Hair creeps up the shaft of a side brush and ruins its bearing. Design the seal that stops it.

Heights are from the floor, in mm. The upright shaft is 8 across at the top of its bearing, tapers to 7.87 at the seal, and turns at 150 rpm. The brush's core, 9.4 across, ends at 17.5. Above it, the gearbox nose, 11.05 across, ends at 18.5, in an 11.2 hole of the chassis; the chassis' flat underside there lies at 18.5 too, out to radius 15. The seal turns with the brush and may add hardly any drag, as the drive gives only 0.03 N·m. It meets dust and some damp, and is replaced with the brush off. There are two per robot, so 120,000 a year.

Felt 1 mm thick just fills the space between brush and gearbox nose. It seals by touch, without a squeeze that would brake the small motor, and its fibres catch dust where a hard washer would leave a gap.

The hole is 7.5 mm, 0.37 mm under the shaft, so the felt stretches over it, grips it and turns with the brush. An 8 mm hole would be 0.13 mm loose on the tapered shaft: it wouldn't grip, and a fine hair could pass. The outside is 15 mm, so the washer covers the 11.2 mm hole in the chassis with 1.9 mm to spare all round, including the fine joint round the nose.

A flat ring needs no mould: a steel-rule die cuts it from sheet. It is pushed on by hand before the brush is clicked into place.

The part in FreeCAD (millimetres):

```python
"""Felt washer. Its underside is drawn at z = 0, which lies 17.5 above the floor."""

import FreeCAD as App
import Part
from FreeCAD import Vector

BRUSH_SHAFT = 8

thickness = 1

outline = Part.makeCylinder(15 / 2, thickness)
opening = Part.makeCylinder((BRUSH_SHAFT - 0.5) / 2, thickness)  # the felt stretches over the shaft, 7.87 across here, and turns with it

result = outline.cut(opening)
Part.show(result)
```
